A roller chain of 12.7 mm pitch drives the planting gear of a field machine over a span of more than 700 mm. Its upper, slack run needs something to press it down from above and take up wear.

The part is held by an M8 bolt that stands square to the chain's plane in a slotted steel lug; the slot gives the adjustment. The lug's face lies 11 mm to one side of the chain's middle plane. The chain is about 12 mm wide over its plates and moves at 0.34 m/s. The slack run presses with some 50 N. Expect soil and old grease, and no regular oiling. One a machine, 300 a year.

At 0.34 m/s and 50 N a sliding block is enough, so there is no roller or bearing to fill with soil. Acetal slides on steel without oil and hardly swells in the wet.

I make it a plain disc of 40 mm, turned from bar. The chain bends gently round it and wears only the lower side. When that side is worn, the fitter slackens the bolt and turns the disc to a fresh one.

It is 21 mm thick. From the lug's face it reaches 10 mm past the chain's middle plane, so the plates run on it with about 4 mm or more to spare at each edge.

The bore is 8.5 mm for the M8 bolt, which clamps the disc so that it doesn't spin.

The model, in CadQuery:

```python
"""Chain slipper."""

import cadquery as cq

SLIPPER_D = 40
SLIPPER_T = 21

result = (
    cq.Workplane("XY")
    .circle(SLIPPER_D / 2)
    .extrude(SLIPPER_T)
    .faces("|Z")
    .edges()
    .chamfer(0.5)
    .faces(">Z")
    .workplane()
    .hole(8.5)
)
```
